We lift the mop off the floor with a small gearmotor, and need the piece that turns its half turn into a lift. The shaft is level, 6 mm in diameter with a flat. A stainless steel yoke, 20 mm wide, lies over it with its flat underside 6.3 mm above the shaft's axis when the mop is down.

- Mop down: leave at least 1.5 mm under the yoke, so that the mop can follow hollows.
- Half a turn later: the yoke must stand 14 mm higher.
- The yoke presses down with up to 50 N.
- The motor is rated at 0.6 N m and 10 rpm, and gives 1.2 N m at its peak.
- The gearmotor's bracket is 12.5 mm from the middle of the yoke, along the shaft.

The motor turns back and forth a few times an hour, in damp air and without regular greasing. 1,000 a year.

An eccentric disc gives a smooth lift from a plain round shape, where a profiled cam would have to be milled. Brass runs well against the stainless yoke without grease, and does not rust.

The throw is 8 mm, so half a turn moves the top by 16 mm. With a 25 mm disc the top stands 12.5 − 8 = 4.5 mm above the shaft when down, which leaves 1.8 mm under the yoke. When up it stands 20.5 mm above, and the yoke has risen 14.2 mm. Half way up the load asks for 50 N × 8 mm = 0.4 N m, and friction, at about 0.4 for dry brass on steel, for 0.4 × 50 N × 12.5 mm = 0.25 N m more. That makes 0.65 N m: a little over the motor's rated 0.6, but well within its peak of 1.2, and half a turn takes only about 3 s, a few times an hour.

The 6 mm bore leaves only 1.5 mm of metal on its near side, too little for a thread. The M4 set screw therefore comes through the thick side, in a hole 17.5 mm long, and bears on the shaft's flat. The disc is 8 mm wide, well inside the yoke and clear of the bracket.

The model, in FreeCAD:

```python
"""Lift cam."""

import FreeCAD as App
import Part
from FreeCAD import Vector

CAM_D = 25
CAM_W = 8
CAM_THROW = 8


def make_lift_cam():
    """An eccentric disc, centred on the z axis and drawn with the shaft along z; its shaft hole lies toward +y, which is up when the mop is down."""
    disc = Part.makeCylinder(CAM_D / 2, CAM_W)
    shaft_hole = Part.makeCylinder(6 / 2, CAM_W, Vector(0, CAM_THROW, 0))
    cross_hole = Part.makeCylinder(4 / 2, CAM_D + CAM_THROW, Vector(0, -CAM_D, CAM_W / 2), Vector(0, 1, 0))
    return disc.cut(shaft_hole).cut(cross_hole).removeSplitter()


result = make_lift_cam()
Part.show(result)
```
